A plastic pulley turns on a fixed post in a pull starter, and something must stop it from sliding off the end.

- The post ends in a flat face 10 mm across. A 5 mm thread-forming screw with a 9.5 mm head goes into its centre, tightened to 2 to 3 N m.
- The pulley's bore there is 10.3 mm. Its end face lies 0.4 mm below the post's, at the bottom of a round recess 18 mm across.
- The pulley must stay free to turn while the screw is tight.
- Grease, damp and oil mist.
- 40,000 a year.

Clamping must go into the post and leave the pulley alone. A flat disc does this: the screw presses it on the 10 mm end face, and its overhang keeps the pulley on with the 0.4 mm of float untouched.

At 12.5 mm across it covers the pulley's 10.3 mm bore by 1.1 mm all round. With pulley and washer both pushed off centre, 0.8 mm still overlaps. It stays well clear of the 18 mm recess. The 5.3 mm bore passes the screw.

Mild steel 1 mm thick is enough for a disc backed by a 9.5 mm screw head. It is pierced and blanked in one stroke, which keeps bore and rim concentric. Tumbling takes off the burr that would scrape the pulley, and zinc plating keeps off rust.

The model, in FreeCAD:

```python
"""Washer."""

import FreeCAD as App
import Part
from FreeCAD import Vector

WASHER_D, WASHER_BORE, WASHER_THICK = 12.5, 5.3, 1

disc = Part.makeCylinder(WASHER_D / 2, WASHER_THICK)
bore = Part.makeCylinder(WASHER_BORE / 2, WASHER_THICK)

result = disc.cut(bore)
Part.show(result)
```
